- Job: the top plate of one side of a children's kit robot. It carries either the controller or the battery case, and the same piece serves left and right.
- Building system: 3 mm plates, 3.6 mm holes on a 12 mm grid and in the middles of its squares, M3 screws. Inserts below the cases have 6.4 mm collars, 0.4 mm proud.
- Datum: the front hole nearest the robot's middle; x outward, y back, in mm.
- Supports, screwed: front post (24, 0); rear block (24, 84). Two 12 mm posts also lie under it, not screwed to it, from x = 21 to 51, centred on y = 42 and 102.
- Cross plate to the other half: (12, 84) and (12, 96).
- Corner block on top: (0, 0).
- Controller: (30, 18) and (30, 66).
- Battery case: (0, 72) and (12, 72), with a locating stud at (6, 18).
- Load: a child's hand, 20 N, midway between the screwed supports.
- Indoor use, often taken apart.
- 20,000 a year.

All the listed points fall on a field of 5 × 9 grid holes with 32 more in the middles of the squares. The plate is therefore 59.8 × 107.8 mm, 0.2 mm under its grid size so that neighbours don't bind. It is moulded in ABS, which takes repeated screwing and needs no slides in this shape.

Each hole has a hexagon recess on top, 7.4 mm across flats and 0.4 mm deep. The 6.4 mm collars drop into it, so the cases sit flat. Between the holes, 76 round pockets, 6.2 mm wide and 1.6 mm deep, core out the back. They save plastic and cooling time.

The pockets cost strength, so I check a row of holes as if only the screwed supports carried the plate. 20 N over 84 mm gives 420 N mm; on a section modulus of about 27 mm³ that is 16 MPa, under half of what ABS bears before it yields. The edges have 1° of draft.

The model, in CadQuery:

```python
"""Deck. The origin is the middle of its underside, z up; x runs to the back and y across. The brief's datum hole lies at x = -48, and at y = -24 on the right side or 24 on the left."""

import math
import cadquery as cq

PITCH = 12
HOLE = 3.6  # passes an M3 screw
PLATE = 3
EDGE_PLAY = 0.2  # pieces are this much under their grid size
RECESS, RECESS_DEPTH, RECESS_SLOPE = 7.4, 0.4, 35  # hexagon round each hole, across flats
POCKET_D, POCKET_DEPTH = 6.2, 1.6  # round pockets that core out the back
DRAFT = 1


def lean(height, draft):
    return abs(height) * math.tan(math.radians(draft))


def corners(flats):
    """Width of a hexagon over its corners, from its width across flats."""
    return flats / math.cos(math.radians(30))


def lattice(nx, ny):
    """Points of a centred nx by ny grid at the pitch."""
    return [
        ((i - (nx - 1) / 2) * PITCH, (j - (ny - 1) / 2) * PITCH)
        for i in range(nx)
        for j in range(ny)
    ]


across = 5
along = 9
cored = True

plate = (
    cq.Workplane("XY")
    .sketch()
    .rect(along * PITCH - EDGE_PLAY, across * PITCH - EDGE_PLAY)
    .vertices()
    .fillet(1)
    .finalize()
    .extrude(PLATE, taper=DRAFT)
)

grid = lattice(along, across) + lattice(along - 1, across - 1)
recess = (
    cq.Workplane("XY", origin=(0, 0, PLATE - RECESS_DEPTH))
    .polygon(6, corners(RECESS - 2 * lean(RECESS_DEPTH, RECESS_SLOPE)))
    .workplane(offset=RECESS_DEPTH)
    .polygon(6, corners(RECESS))
    .loft(ruled=True)
    .val()
)
plate = plate.cut(
    cq.Workplane("XY").pushPoints(grid).eachpoint(lambda loc: recess.moved(loc))
)
plate = plate.pushPoints(grid).circle(HOLE / 2).cutThruAll()

if cored:
    between = lattice(along - 1, across) + lattice(along, across - 1)
    plate = (
        plate.pushPoints(between)
        .circle(POCKET_D / 2)
        .cutBlind(POCKET_DEPTH, taper=3)
    )

result = plate
```
